A pipe that guides the torch cable turns with a robot's forearm. Its rear end sticks out through the back of the elbow and needs a steady there.

Requirements, from the housing's rear face (z = 0, forward into the housing) and the pipe's axis:

- Housing bore 82 H7, 12 deep, then a step to 80.
- Aluminium pipe, 55 outside, turning ±150 degrees at up to 430 degrees/s. Radial load about 50 N.
- A spacer with an M5 stud 10 long stands on the inner side, 34.5 above the axis, and carries the cable ties.
- A 6 mm bracket lies flat on the rear face. Its slot reaches 34.5 below the axis, for one M5 screw that must keep the steady from turning.
- No grease: cables rub past. Air up to 40 °C, dust.
- Yearly need: 300.

This is a slow, dry plain bearing that also serves as a nut for two screws. Acetal runs dry on aluminium, takes M5 threads and is turned quickly from bar; at 300 a year a mould would not pay.

The load is small: 50 / (55 × 12) = 0.08 MPa, at a rubbing speed of π × 0.055 × 430 / 360 = 0.21 m/s. The bore is 55.4 and closes by about 0.1 when the bush is pressed in, so the pipe keeps 0.3 of play and does not bind if its far end stands slightly off centre.

Outside it measures 82.08, a press fit of 0.08 in the housing. It is 12 long, so it ends flush with the rear face and the bracket lies flat.

The wall of 13.3 gives room for two M5 threads right through, 34.5 above and below the axis, with about 4 mm left on either side. The upper one holds the spacer, the lower one the locking screw. Both outer edges are chamfered 0.5 for pressing in.

The part in OpenSCAD (millimetres):

```openscad
// Pipe bush.

$fn = 180;

PRESS = 0.04;
LEAD = 0.5;  // lead-in chamfer of seats and spigots
PIPE_D = 55;

BORE = PIPE_D + 0.4;
BUSH_D = 82 + 2 * PRESS;
BUSH_H = 12;
BUSH_POST = [0, 34.5];
BUSH_SCREW = [0, -34.5];
THREAD_D = 5;

eps = 0.01;

// A turned ring, its square edges chamfered.
module sleeve(bore, d, h, edge = LEAD) {
    ri = bore / 2;
    ro = d / 2;
    rotate_extrude()
        polygon([
            [ri + edge, 0], [ro - edge, 0],
            [ro, edge], [ro, h - edge],
            [ro - edge, h], [ri + edge, h],
            [ri, h - edge], [ri, edge]
        ]);
}

difference() {
    sleeve(BORE, BUSH_D, BUSH_H);
    for (at = [BUSH_POST, BUSH_SCREW])
        translate([at.x, at.y, -eps])
            cylinder(d = THREAD_D, h = BUSH_H + 2 * eps);
}
```
